The camera head of a small toy tank needs its side wall, which also forms its face. Take the lens axis, where it meets the front, as datum.

- The camera barrel is 6.8 mm across, on the datum axis, and ends 1.8 mm behind the datum. Two 3 mm LEDs sit 8.6 mm to either side, at the same height.
- Below is a floor plate. Its top is 5.3 mm under the datum at the front, falls rearward at 7° for about 39 mm, then climbs at 37° to the roof.
- Above is a cap, its underside 6 mm over the datum at the front.
- Two screws, 13.5 mm either side of the middle and 27 mm back, draw cap and floor together.
- Ribs 1.5 mm high, three a side on the floor and two a side under the cap, end 1.38 mm inside the head's outside.

Styling fixes the outside: a teardrop with straight flanks that lean inward, 43 mm wide at the foot. Use is indoors, with handling by children. Yearly need: 100,000.

Cap and floor are already drawn together by screws, so this wall can be held between them and needs no fastening of its own. Their ribs, 0.08 mm from its inside, keep it from sliding. It becomes a band of 1.3 mm ABS, open at the rear where the floor's ramp meets the cap. Its lower edge follows the floor's two slopes and its upper edge the cap's underside.

Injection moulding suits the shape, but the face looks forward while the band is drawn upward. A slide therefore forms the face and its three openings. They widen outward by 1° a side so that the slide can leave.

The lens opening is about 7.6 mm, which leaves 0.4 mm round the barrel's outline. The LED openings are about 3.8 mm. All three have rims rounded by 0.3 mm. A front panel, sunk by 0.2 mm, frames them and still leaves 1.1 mm of wall.

The model, in CadQuery:

```python
"""Head band. The face looks to -y, and z is up. The datum, where the lens axis meets the teardrop's outside, lies at (0, -26.1, 50.8)."""

import math
import cadquery as cq

FLANKS = [((0, -29.2, 45.8), (0, -22, 57.4)), ((8.6, -27, 45.7), (7.2, -19.7, 57.2)), ((15.8, -21.2, 45.5), (13.4, -14.2, 56.4)), ((20.4, -11.7, 44), (17.2, -6, 55.4)), ((21.7, -0.5, 42), (18.7, 3, 53.8)),
          ((20.2, 13.5, 40), (18.3, 15, 51.6)), ((16.8, 30, 38), (15.9, 30, 47)), ((10.6, 45, 34.5), (10.2, 45, 39.5)), ((5.2, 54, 31), (4.9, 53.9, 35)), ((0, 57.3, 27), (0, 57.1, 31))]
CROWN = [(-45, 55.5), (-28, 58), (-13, 58.6), (0, 57.8), (14, 55.6), (26, 52), (37, 46.5), (48, 39.4), (57, 32.2), (72, 18)]  # (y, z)
CROWN_R = 72
CAP_T = 1.4
BAND_T = 1.3
HEEL = (12.8, 39.5)
SOLE_SLOPE = 7
RAMP_SLOPE = 37
FLOOR_T = 1.2
LENS_Z, LENS_D, EYE_X, EYE_D, EYE_EDGE = 50.8, 7.5, 8.6, 3.8, 0.3
CORNER_R = 0.6  # the round inside the floor's heel, which the band's lower edge follows: half the floor's 1.2


def slope(degrees):
    return math.tan(math.radians(degrees))


def peg(a, b, d, draft=0.7):
    """A drafted round, d across at a, that narrows toward b (widens, with a negative draft)."""
    way = cq.Vector(b) - cq.Vector(a)
    return cq.Workplane(obj=cq.Solid.makeCone(d / 2, d / 2 - way.Length * slope(draft), way.Length, cq.Vector(a), way))


def across(points, x0, x1):
    """A side outline (y, z), drawn from x0 to x1."""
    return cq.Workplane("YZ", origin=(x0, 0, 0)).polyline(points).close().extrude(x1 - x0)


def along(sketch, y0, y1):
    """A front outline, sketched as (x, z), drawn from y0 to y1."""
    return cq.Workplane("XZ", origin=(0, y0, 0)).placeSketch(sketch).extrude(y0 - y1)


def turret(inset=0.0):
    """The teardrop that styling fixes, less a skin of inset."""
    ring = [*[tuple((-x, y, z) for x, y, z in flank) for flank in FLANKS[:0:-1]], *FLANKS[:-1]]
    feet = [cq.Vector(*foot[:2]) for foot, _ in ring]
    steps, outlines = [0.0], []
    for a, b in zip(feet, feet[1:] + feet[:1]):
        steps.append(steps[-1] + (b - a).Length)

    def closed(points):
        return cq.Edge.makeSpline(points + points[:1], tangents=[cq.Vector(-1, 0, 0)] * 2, parameters=steps, scale=False)  # square to the centre plane at the tail

    base = closed(feet)
    for z in (24, 60):
        points = []
        for (foot, shoulder), s in zip(ring, steps):
            way, ruling = base.tangentAt(s, mode="parameter"), cq.Vector(shoulder) - cq.Vector(foot)
            points.append(cq.Vector(foot) + ruling * ((z - foot[2]) / ruling.z) + cq.Vector(-way.y, way.x, 0) * (inset * ruling.Length / ruling.z))
        outlines.append(cq.Wire.assembleEdges([closed(points)]))
    return cq.Workplane(obj=cq.Solid.makeLoft(outlines, True))


def crown(drop=0.0):
    """All that lies under the turret's crown, lowered by drop."""
    sections = []
    for x in (-36, 0, 36):
        top = cq.Edge.makeSpline([cq.Vector(x, y, z - drop - x * x / (2 * CROWN_R)) for y, z in CROWN])
        rest = cq.Wire.makePolygon([top.endPoint(), cq.Vector(x, CROWN[-1][0], 0), cq.Vector(x, CROWN[0][0], 0), top.startPoint()])
        sections.append(cq.Wire.assembleEdges([top, *rest.Edges()]))
    return cq.Workplane(obj=cq.Solid.makeLoft(sections))


def sole_z(y):
    return HEEL[1] + (HEEL[0] - y) * slope(SOLE_SLOPE)


def over_sole(lift=0.0):
    """All that lies above the head's sole and ramp, these raised by lift."""
    sole, ramp = lift / math.cos(math.radians(SOLE_SLOPE)), lift / math.cos(math.radians(RAMP_SLOPE))
    y = HEEL[0] + (sole - ramp) / (slope(SOLE_SLOPE) + slope(RAMP_SLOPE))
    heel = (y, sole_z(y) + sole)
    return across([(-70, sole_z(-70) + sole), heel, (y + 70, heel[1] + 70 * slope(RAMP_SLOPE)), (-70, 100)], -60, 60)


def over_floor():
    """All that lies above the head's floor, whose heel is rounded inside."""
    return over_sole(FLOOR_T).edges("|X").edges("<Z").fillet(CORNER_R)


def band_holes():
    """The openings for the lens and the two LEDs."""
    return [peg((x, -17, LENS_Z), (x, -60, LENS_Z), d - 0.2, -1) for x, d in ((0, LENS_D), (-EYE_X, EYE_D), (EYE_X, EYE_D))]


panel = (
    cq.Sketch()
    .polygon([(-12.6, 44), (12.6, 44), (11.6, 53.4), (5, 55.2), (-5, 55.2), (-11.6, 53.4), (-12.6, 44)])
    .vertices("not >Y")
    .fillet(1)
    .reset()
    .vertices(">Y")
    .fillet(20)
    .reset()
)
part = (
    turret()
    .intersect(over_floor())
    .intersect(crown(CAP_T))
    .cut(turret(BAND_T))
    .cut(along(panel, -40, -14).cut(turret(0.2)))
)
for hole in band_holes():
    part = part.cut(hole)
front = min((f for f in part.faces().vals() if f.innerWires()), key=lambda f: f.Area())
part = part.newObject([edge for rim in front.innerWires() for edge in rim.Edges()]).fillet(EYE_EDGE)

result = part
```
